A reducer's large gear body has to be joined to the smaller ring gear of its input stage. Design the piece between them. The body's rear face is the datum.

- Body: Ø102 bore, eight M5 threads on a 56 mm radius at 26° either side of each flat's middle, and a 4 mm dowel on the same radius, at the middle of one flat, that stands out 5 mm. Outline 120 mm across flats with Ø130 corners, to be continued.
- A sleeve in the body's bore ends 5 mm inside the datum.
- A Ø86 carrier ends 2 mm inside the datum; a Ø68 disc and carrier follow it.
- Small ring: its joint face is at 8 mm, with a Ø80 spigot 4.5 mm long. Four M5 screws on a 45 mm radius, 31° anticlockwise from the flats' middles as seen from behind, reach 5 mm in from behind. One 4 mm dowel, 5 mm deep, locates it; it is on the same 45 mm radius, 30° clockwise from the body's dowel in that view.
- 24 N·m of reaction torque; grease inside.

600 a year.

The 24 N·m is small: on the 56 mm screw circle it is only 430 N. Alignment matters more, because both gear rings must share one axis. So the piece has a spigot for the body and a pilot for the ring, both ground true to each other. It is turned from C45, and the flats and holes are milled.

The spigot is Ø101.97 and 4.5 mm long, which leaves 0.5 mm to the sleeve. Inside it, an Ø88 recess clears the Ø86 carrier. The Ø72 bore behind clears the disc and the smaller carrier.

Eight M5 heads are sunk 5.2 mm, just below the rear face, with 2.8 mm left under each head. The four threads for the ring are 6.5 mm deep, and their drill holes go 7.8 mm plus the point. The metal there is at least 9 mm thick, so they stay blind and grease can't creep out along the screws.

The model, in build123d:

```python
"""Step plate."""

from collections import namedtuple
from math import cos, radians, sin, tan
from build123d import *

Tapped = namedtuple("Tapped", "d pitch depth drilled")
Screw = namedtuple("Screw", "d pitch length head_d key clear_d sink_d sink")
Ring = namedtuple("Ring", "bore d width")
lead_in = 0.5
edge_break = 0.3
pilot_play = 0.03  # H7/g6 between the planetary housings, with anaerobic sealant
drill_point = 140
plate_screw = Screw(5, 0.8, 12, 8.5, 4, 5.5, 9.5, 5.2)
plate_dowel = Ring(0, 4, 12)
ring_dowel = Ring(0, 4, 28)
cube = 140
body_flats = 120
body_d = 130
plate_screw_r, plate_screw_angle, plate_dowel_r, plate_dowel_in = 56, 26, 56, 7
ring_seat_d = 102
plate_t = 8
plate_spigot, plate_room_d, plate_room_depth, plate_bore = 4.5, 88, 3.5, 72
ring_pilot_d = 80
ring_spigot = 4.5
adapter_screw_r, adapter_screw_angle, ring_hole = 45, 31, Tapped(5, 0.8, 6.5, 7.8)
ring_dowel_angle, ring_dowel_in = 60, 5


def polar(r, angle):
    return r * cos(radians(angle)), r * sin(radians(angle))


def circle_of(r, count, start=0):
    return [polar(r, start + k * 360 / count) for k in range(count)]


plate_places = circle_of(plate_screw_r, 4, plate_screw_angle) + circle_of(plate_screw_r, 4, -plate_screw_angle)
adapter_places = circle_of(adapter_screw_r, 4, adapter_screw_angle)
plate_dowel_place = polar(plate_dowel_r, 90)
ring_dowel_place = polar(adapter_screw_r, ring_dowel_angle)
plate_outside = [(ring_seat_d - pilot_play, -plate_spigot, lead_in), (ring_seat_d - pilot_play, 0), (body_d, 0, edge_break), (body_d, plate_t, edge_break)]
plate_inside = [(plate_room_d, -plate_spigot), (plate_room_d, plate_room_depth - plate_spigot), (plate_bore, plate_room_depth - plate_spigot), (plate_bore, plate_t - ring_spigot - lead_in),
                (ring_pilot_d, plate_t - ring_spigot - lead_in), (ring_pilot_d, plate_t, lead_in)]


def section(outside, inside=None):
    """Half the section of a turned piece."""
    inside = inside or [(0, outside[0][1]), (0, outside[-1][1])]
    if inside[0][0] == 0 and inside[0][1] > outside[0][1]:
        inside = [(0, outside[0][1])] + inside
    corners = outside + [p for p in inside[::-1] if p not in outside]
    with BuildSketch(Plane.XZ) as half:
        Polygon(*[(d / 2, z) for d, z, *_ in corners], align=None)
        for d, z, edge in (c for c in corners if len(c) == 3):
            corner = half.vertices().sort_by_distance((d / 2, z, 0))[0]
            chamfer(corner, edge) if edge > 0 else fillet(corner, -edge)
    return half.sketch


def point_depth(d):
    return d / 2 / tan(radians(drill_point / 2))


def tap_drill(thread):
    return {(5, 0.8): 4.2, (6, 1): 5, (8, 1.25): 6.8, (10, 1.5): 8.5, (12, 1.5): 10.5, (12, 1.75): 10.2}[thread.d, thread.pitch]


def drilled(*steps):
    """A hole that runs down from z = 0 through (diameter, depth) steps and ends in the drill's point."""
    wall, top = [], 0
    for d, depth in steps:
        wall += [(d / 2, -top), (d / 2, -depth)]
        top = depth
    with BuildPart() as hole:
        with BuildSketch(Plane.XZ):
            Polygon((0, 0), *wall, (0, -top - point_depth(d)), align=None)
        revolve(axis=Axis.Z)
    return hole.part


def tapped(thread):
    return drilled((thread.d, thread.depth), (tap_drill(thread), thread.drilled))


def dowel_hole(dowel, inside, fit=0):
    return drilled((dowel.d + fit, inside + 0.5), (dowel.d - 0.2, inside + 1.5))


def counterbored(screw, length):
    return drilled((screw.sink_d, screw.sink), (screw.clear_d, length))


def cut(hole, plane, places):
    """Sinks the hole into the piece that is being built, at each place of the plane."""
    with Locations(plane), Locations(*places):
        add(hole, mode=Mode.SUBTRACT)


def cut_from_front(hole, z, places):
    cut(hole, Plane((0, 0, z), x_dir=(1, 0, 0), z_dir=(0, 0, -1)), [(x, -y) for x, y in places])


def flats(across):
    Box(across, across, 4 * cube, mode=Mode.INTERSECT)


with BuildPart() as part:
    revolve(section(plate_outside, plate_inside), Axis.Z)
    flats(body_flats)
    rear = Plane.XY.offset(plate_t)
    cut(counterbored(plate_screw, plate_t), rear, plate_places)
    cut(tapped(ring_hole), rear, adapter_places)
    cut_from_front(dowel_hole(plate_dowel, plate_dowel.width - plate_dowel_in), 0, [plate_dowel_place])
    cut(dowel_hole(ring_dowel, ring_dowel_in), rear, [ring_dowel_place])

result = part.part
```
